Top member for the moving stage of a lifting mast. Datum: the ram's axis; x across, y forward.

It closes two channel uprights, 111 mm deep and centred on y 0, with their backs at x ±252. The ram's crosshead comes up flush with their ends and takes two M12 screws at x ±35. Two lift chains run over sheaves at x ±77. Their tops are 3.7 mm below the uprights' ends, and a chain that rose 6.3 mm would leave its sheave.

An encoder wire ends in an M5 stud, pointing up, at x 208, y −65. Fitters crane the mast by two M12 eye bolts. The ram lifts the stage through this part with about 3 kN, and an off-centre load bends it with 0.6 kN·m.

The fixed stage leaves x ±255, and a hood's edge lies at y −79. Hands can reach it. We need 200 a year.

A flat plate over the uprights' ends also makes a lid for the chains. With 3.7 mm above them they cannot rise the 6.3 mm that would free them from the sheaves, so no separate guards are needed.

It is 504 x 111 mm, the uprights' own outline, and so keeps 3 mm from the fixed stage at each side. The thickness is 20 mm in S355. At the eye-bolt holes 99 mm of width remain, and 0.6 kN·m gives about 90 MPa. The ram's 3 kN adds at most 50 MPa, near the middle.

The M12 eye-bolt threads sit at x ±150, outside the chains. Clearance holes of 13.5 mm take the crosshead's screws.

A tongue 32 mm wide reaches back to y −76 for the encoder's stud, tapped from below, and passes 3 mm from the hood. The plate is laser-cut, drilled and welded on, with its edges brushed for hands.

The model, in build123d:

```python
"""Head plate. The ram's axis stands at x = 0, y = MAST_Y; z = 0 is the underside, on the uprights' ends."""

import math
from build123d import *

EDGE_BREAK = 0.25  # on the cut edges that a hand meets: brushed where a piece is too large to tumble
MAST_Y = 185
CHANNEL = 111
MAST_REAR, MAST_FRONT = MAST_Y - CHANNEL / 2, MAST_Y + CHANNEL / 2
OUTER_X, STAGE_STEP = 300, 48
INNER_X = OUTER_X - STAGE_STEP
HEAD_T = 20
WIRE_AT = (208, 120)
CROSSHEAD_SCREW_X = 35
SIDES = (-1, 1)
CLEAR = {3: 3.4, 4: 4.5, 5: 5.5, 6: 6.6, 8: 9, 10: 11, 12: 13.5, 16: 17.5}  # ISO 273
COARSE = {3: 0.5, 4: 0.7, 5: 0.8, 6: 1, 8: 1.25, 10: 1.5, 12: 1.75, 16: 2}
DOWN = (0, 0, -1)
RIGHT = (1, 0, 0)
CUT = Mode.SUBTRACT


def outline(corners):
    """A sketch through corners (x, y) or (x, y, radius)."""
    with BuildSketch() as sketch:
        Polygon(*(c[:2] for c in corners), align=None)
        for x, y, radius in (c for c in corners if len(c) == 3):
            fillet(sketch.vertices().sort_by_distance((x, y, 0))[0], radius)
    return sketch.sketch


def section(corners):
    """Half section of a turned piece through corners (radius, z) or (radius, z, chamfer)."""
    points = []
    for k, corner in enumerate(corners):
        p = Vector(*corner[:2])
        sides = [Vector(*corners[j % len(corners)][:2]) for j in (k - 1, k + 1)]
        points += [p + (q - p).normalized() * corner[2] for q in sides] if len(corner) == 3 else [p]
    return Plane.XZ * outline([(p.X, p.Y) for p in points])


def holes(spots, d):
    """Round holes in the open sketch."""
    with Locations(*spots):
        Circle(d / 2, mode=CUT)


def tap(plane, spots, d, depth, pitch=None):
    """Blind threads, drilled three pitches deeper."""
    pitch = pitch or COARSE[d]
    core, floor = round(d - pitch, 1) / 2, depth + 3 * pitch
    with BuildPart() as tool:
        revolve(section([(0, 0), (d / 2, 0), (d / 2, -depth), (core, -depth), (core, -floor), (0, -floor - core * math.tan(math.radians(31)))]), Axis.Z)
    with Locations(plane), Locations(*spots):
        add(tool.part, mode=CUT)


def break_edges(piece, size, sunk=()):
    """Breaks the square outside edges of a cut piece; of its round holes, only the diameters that are sunk. Size 0 leaves it as cut."""
    solid = piece.solid()
    rims = [(face, set(face.edges())) for face in solid.faces()]

    def sharp(edge):
        normals = [face.normal_at(edge @ 0.5) for face, rim in rims if edge in rim]
        wanted = not edge.is_closed or round(2 * edge.radius, 1) in sunk
        return wanted and abs(normals[0].dot(normals[-1])) < 0.01 and not solid.is_inside(edge @ 0.5 + (normals[0] - normals[-1]) * size)

    if size:
        chamfer(solid.edges().filter_by(sharp), size)


edge = EDGE_BREAK

x, y = WIRE_AT
with BuildPart() as p:
    with BuildSketch():
        add(outline([(-INNER_X, MAST_REAR), (x - 16, MAST_REAR, 4), (x - 16, y - 11, 6), (x + 16, y - 11, 6), (x + 16, MAST_REAR, 4), (INNER_X, MAST_REAR),
                     (INNER_X, MAST_FRONT), (-INNER_X, MAST_FRONT)]))
        holes([(s * CROSSHEAD_SCREW_X, MAST_Y) for s in SIDES], CLEAR[12])
        holes([(s * 150, MAST_Y) for s in SIDES], 12)  # for eye bolts
    extrude(amount=HEAD_T)
    tap(Plane((x, y, 0), RIGHT, DOWN), [(0, 0)], 5, 10)
    break_edges(p, edge)

result = p.part
```
